Please design the rear cover of a steering console; it is also the operating panel. Datum: the steering axis at the console's underside, x forward, z up.

It sits between two side plates whose inner faces are 384 mm apart. Four tabs, welded inside it afterwards, take M8 bolts through these plates. The plates' rear edges run through (-97, 0), (-108, 125), (-45, 234) and (-18, 260), and should stand slightly proud of the cover. Two 25 mm handlebar tubes, centred 179.5 mm either side of the middle, come out at the top through (-23, 240), leaning back 34°.

It carries a 52 mm gauge; a key switch, a stop button with a 40 mm head and two knobs, all with M22 necks; a terminal strip with screws 100 mm apart; and an M22 battery isolator with two M4 screws 48 mm apart. The operator wears gloves. Expect hosing and lime dust. 60 a year.

The side plates set the profile, so one 1.9 mm S235 sheet with two 35° bends lies 2 mm inside their two lower edges, and further in at the top: a rear face 122 mm high, a panel of 124 mm at 60° and a 33 mm top. Laser cutting puts in every opening before folding, and no tool is needed for 60 a year.

The cover is 382 mm wide. The 1 mm left on each side takes up bends and paint. Its top corners are cut away beyond 163 mm from the middle, which clears the handlebar tubes by 4 mm. Left bare, this is a hole of about 29 by 20 mm behind each tube, where hosed water and lime dust would get in to the terminals. So once the cover is painted, each corner gets a 3 mm EPDM patch, glued to its outside with a 10 mm lap. The patch reaches the side plate and fits closely behind and beside the tube, but is open toward the front, so that the cover still comes off past the tubes. Only a soft lip, 6 mm wide, follows the tube's inner side round to the front, and bends aside as the tube passes. On its outer side the tube touches the side plate, so the patch cannot reach the groove between them in front; sealant on tube and plate fills it, flush with the tube's front.

The gauge has a 52.3 mm hole and the controls have 22.3 mm holes, in one row 70 mm up the panel. The stop button has at least 35 mm free on each side of its head, so a gloved hand can strike it without touching a neighbour. The isolator sits apart on the rear face, and the strip's two 4.5 mm holes lie below the row.

CAD program (build123d, mm):

```python
"""Console cover."""

import math
from build123d import *

def sin(a):
    return math.sin(math.radians(a))


def cos(a):
    return math.cos(math.radians(a))


def ahead(point, angle, length):
    return (point[0] + length * cos(angle), point[1] + length * sin(angle))


T15 = 1.52
T2 = 1.9
T3 = 3.04
T5 = 4.76
T6 = 6.35
T8 = 7.94
BEND_R = {T15: 2, T2: 2.5, T3: 4, T5: 6, T6: 8, T8: 12}
CLEAR = {3: 3.2, 4: 4.5, 5: 5.5, 6: 6.6, 8: 9, 10: 11, 12: 13.5}
NEST_PLAY = 1  # on each side of the cover, for bends, welds and paint; shims fill it at the bolts
BOX_Y = 195
CONSOLE_Y = BOX_Y - T3
KNEE = (-106, 125)
REAR_SLOPE = 95
REAR_L = 122
PANEL_SLOPE = 60
PANEL_L = 124
TOP_SLOPE = 25
TOP_L = 33
COVER_Y, NOTCH_Y, NOTCH_DOWN = CONSOLE_Y - NEST_PLAY, 163, 12
CONTROL_UP, GAUGE_Y, KEY_Y, STOP_Y, KNOB_Y, PANEL_HOLE, GAUGE_HOLE = 70, 127, 58, -22, (-91, -146), 22.3, 52.3
STRIP_UP = 20
STRIP_Y = 82
STRIP_PITCH = 100
ISOLATOR_Y = -87
ISOLATOR_DOWN = 56
ISOLATOR_PITCH = 48
Y = Vector(0, 1, 0)
Z = Vector(0, 0, 1)
CUT = Mode.SUBTRACT


def spot(point, way=Z, across=None):
    """A place whose z axis points along way."""
    return Location(Plane(origin=point, z_dir=way, x_dir=across))


def outline(*points):
    """A face through (x, y) or (x, y, corner radius)."""
    area = sum(a[0] * b[1] - b[0] * a[1] for a, b in zip(points, points[1:] + points[:1]))
    with BuildSketch() as face:
        Polygon(*[p[:2] for p in (points if area > 0 else points[::-1])], align=None)
        for x, y, *radius in points:
            if radius:
                fillet(face.vertices().sort_by_distance((x, y, 0))[0], radius[0])
    return face.sketch


def beside(path, t):
    """The path, moved t to its left."""
    ways = [(Vector(b) - Vector(a)).normalized() for a, b in zip(path, path[1:])]
    lefts = [Z.cross(w) for w in ways]
    return [tuple(Vector(p) + (a + b) * (t / (1 + a.dot(b))))[:2] for p, a, b in zip(path, lefts[:1] + lefts, lefts + lefts[-1:])]


def folded(t, *path):
    """The section of a folded sheet that lies to the left of the path."""
    r, other = BEND_R[t], beside(path, t)
    left = [(Vector(b) - Vector(a)).cross(Vector(c) - Vector(b)).Z > 0 for a, b, c in zip(path, path[1:], path[2:])]
    near = [(*p, r + t if turn else r) for p, turn in zip(path[1:], left)]
    far = [(*p, r if turn else r + t) for p, turn in zip(other[1:], left)]
    return outline(path[0], *near, path[-1], other[-1], *far[::-1], other[0])


def prism(sketch, plane, start, end, mode=Mode.ADD):
    extrude(plane.offset(start) * sketch, amount=end - start, dir=plane.z_dir, mode=mode)


def holes(d, points, way=Z, reach=15):
    """Through holes, which run reach to each side of their points."""
    with Locations(*[spot(p, way) for p in points]):
        Cylinder(d / 2, 2 * reach, mode=CUT)


def oblong(length, width, radius=2, at=(0, 0)):
    return outline(*[(at[0] + x * length / 2, at[1] + y * width / 2, radius) for x, y in ((-1, -1), (1, -1), (1, 1), (-1, 1))])


def console_face(slope):
    """A face of the console's cover, from the knee: x to the right, y up the face, z outward."""
    return spot((KNEE[0], 0, KNEE[1]), (-sin(slope), 0, cos(slope)), -Y)


def point(frame, *xyz):
    return (frame * Pos(*xyz)).position


def way_of(frame, direction=Z):
    return point(frame, *direction) - frame.position


PANEL, REAR_FACE = console_face(PANEL_SLOPE), console_face(REAR_SLOPE)
COVER_PATH = (ahead(ahead(KNEE, PANEL_SLOPE, PANEL_L), TOP_SLOPE, TOP_L), ahead(KNEE, PANEL_SLOPE, PANEL_L), KNEE, ahead(KNEE, REAR_SLOPE, -REAR_L))

with BuildPart() as part:
    prism(folded(T2, *COVER_PATH), Plane.XZ, -COVER_Y, COVER_Y)
    for s in (1, -1):  # the handlebar's legs pass here; a rubber patch, glued on after painting, closes each corner round its leg
        prism(oblong(60, 120, 3, (s * (NOTCH_Y + 30), PANEL_L - NOTCH_DOWN + 60)), Plane(PANEL), -40, 5, CUT)
    holes(GAUGE_HOLE, [point(PANEL, -GAUGE_Y, CONTROL_UP, 0)], way_of(PANEL))
    holes(PANEL_HOLE, [point(PANEL, -y, CONTROL_UP, 0) for y in (KEY_Y, STOP_Y, *KNOB_Y)], way_of(PANEL))
    holes(CLEAR[4], [point(PANEL, -STRIP_Y + s * STRIP_PITCH / 2, STRIP_UP, 0) for s in (1, -1)], way_of(PANEL), 4)
    holes(PANEL_HOLE, [point(REAR_FACE, -ISOLATOR_Y, -ISOLATOR_DOWN, 0)], way_of(REAR_FACE))
    holes(CLEAR[4], [point(REAR_FACE, -ISOLATOR_Y, s * ISOLATOR_PITCH / 2 - ISOLATOR_DOWN, 0) for s in (1, -1)], way_of(REAR_FACE), 4)

result = part.part
```
